Please design the glowing surround of the prize outlet. It sits on the outside of a 1 mm steel door and spreads the light of an LED strip into a coloured rim. Measure from the outlet's centre.

- The outlet is a hexagon with corners at top and bottom, 136 mm over corners, corner radius 3.
- A 1 mm steel bezel covers the front. It is 184 mm over corners and has the same opening. Its four M3 studs, at 68 mm to each side and 39 mm up and down, pass through to nuts behind the door.
- The LED strip is 540 mm long, stands 5 mm high and takes 3 mm of width. Its lead comes through the door 78 mm to the left, at mid-height.
- Stand no more than 12 mm off the door.

Hands brush past it all day. 500 a year.

The light has to escape round the bezel, so the piece is a hexagon larger than it: 99 mm corner radius before rounding, which shows about 6 mm of rim along each flat. Acrylic carries the light and is routed from 10 mm sheet, all from the rear face except the round on the front edge.

A groove 5 wide and 6 deep takes the strip and leaves 4 mm of acrylic in front to spread the light. Its centre line runs 78 mm from the outlet's centre at the middle of each side, so it is about 534 mm long; against the outer wall the strip has its full 540. The groove passes over the lead's hole. Its corners are rounded to 10 mm so the strip can bend.

The four 3.4 mm stud holes fall in the corners, inside the groove, with about 6 mm of material between. The outer corners are rounded to 12 mm for passing hands. The front outer edge stands bare 10 mm off the door, and a routed acrylic edge can scratch if it is left square. So that edge has a 1 mm round all the way about, cut in a second pass from the front.

CAD program (CadQuery, mm):

```python
"""Hex diffuser."""

from math import cos, radians
import cadquery as cq

CLEAR = {3: 3.4, 4: 4.5, 5: 5.5, 6: 6.6}
HEX_LIT_R = 99
HEX_OPEN_R = 68
HEX_T = 10
HEX_STUDS, HEX_GROOVE, HEX_GROOVE_W, HEX_GROOVE_DEPTH, HEX_GROOVE_R = (136, 78), 78, 5, 6, 10


def hexagon(radius, corner):
    sketch = cq.Sketch().regularPolygon(radius, 6).vertices().fillet(corner).reset()
    return cq.Workplane("XY").placeSketch(sketch)


def hex_track(width, depth):
    """A band along the LED groove."""
    outer = hexagon((HEX_GROOVE + width / 2) / cos(radians(30)), HEX_GROOVE_R + width / 2)
    inner = hexagon((HEX_GROOVE - width / 2) / cos(radians(30)), HEX_GROOVE_R - width / 2)
    return outer.extrude(depth).cut(inner.extrude(depth))


studs = cq.Workplane("XY").rarray(*HEX_STUDS, 2, 2).circle(CLEAR[3] / 2).extrude(HEX_T)

result = (
    hexagon(HEX_LIT_R, 12)
    .extrude(HEX_T)
    .faces(">Z")
    .edges()
    .fillet(1)  # the bare front edge, for passing hands
    .cut(hexagon(HEX_OPEN_R, 3).extrude(HEX_T))
    .cut(hex_track(HEX_GROOVE_W, HEX_GROOVE_DEPTH))
    .cut(studs)
)
```
